The reader of a miniature gas gauge looks through this clear part at a scale 18.4 mm across, and it must stay in place if the bellows inside tears and puts up to 0.26 MPa behind it. It rests on the front face of a ring, 24.2 mm outside and 22.6 mm inside; measured forward from that face, the pointer's 4.1 mm hub reaches 0.4 mm and needs 0.25 mm of air, and the case's front lip, with a 21.2 mm opening, begins at 2.2 mm. An O-ring, 21 mm inside with a 1.5 mm cord, must be centred and squeezed to 1.2 mm behind the lip, all within a 24.4 mm case bore, indoors at -10 to 60 °C; volume is 3,000 a year, with at most 10,000 euros for tooling.

Because a burst would face the reader, I choose polycarbonate, which is tough and does not splinter like glass. The 24.2 mm rim is wider than the 21.2 mm opening, so pressure from behind pushes it against the seal and lip, not out.

The rim is 1 mm thick, which leaves 2.2 - 1.0 = 1.2 mm for the O-ring. Inside it stands a 20.8 mm pane that centres the ring and ends level with the lip's rear face. A flat back would hit the hub, so the back is dished by 0.7 mm, which leaves 0.28 mm of air over the hub's edge. The dish is one smooth curve, with no step across the scale.

The pane is thinnest at its centre, 1.5 mm. As a disc supported at the seal, it sees about 1.275 x 0.26 x 11.25² / 1.5² = 19 MPa, modest for polycarbonate but still to be tested.

It is injection moulded, with the gate on a flat cut 0.4 mm into the hidden rim, so that its stub clears the case.

The model, in build123d:

```python
"""Window."""

from build123d import *

WINDOW_D, WINDOW_T, PANE_D, PANE_T, DISH = 24.2, 1, 20.8, 2.2, 0.7  # rim under the seal; the pane is dished to clear the hub
GATE_FLAT = 0.4  # on the window's rim, so that the gate's stub clears the case

with BuildPart() as window:
    with BuildSketch(Plane.XZ):
        with BuildLine():
            dish = TangentArc((0, DISH), (PANE_D / 2, 0), tangent=(1, 0))
            Polyline(dish @ 1, (WINDOW_D / 2, 0), (WINDOW_D / 2, WINDOW_T), (PANE_D / 2, WINDOW_T), (PANE_D / 2, PANE_T), (0, PANE_T), dish @ 0)
        make_face()
    revolve(axis=Axis.Z)
    split(bisect_by=Plane.YZ.offset(WINDOW_D / 2 - GATE_FLAT), keep=Keep.BOTTOM)

result = window.part
```
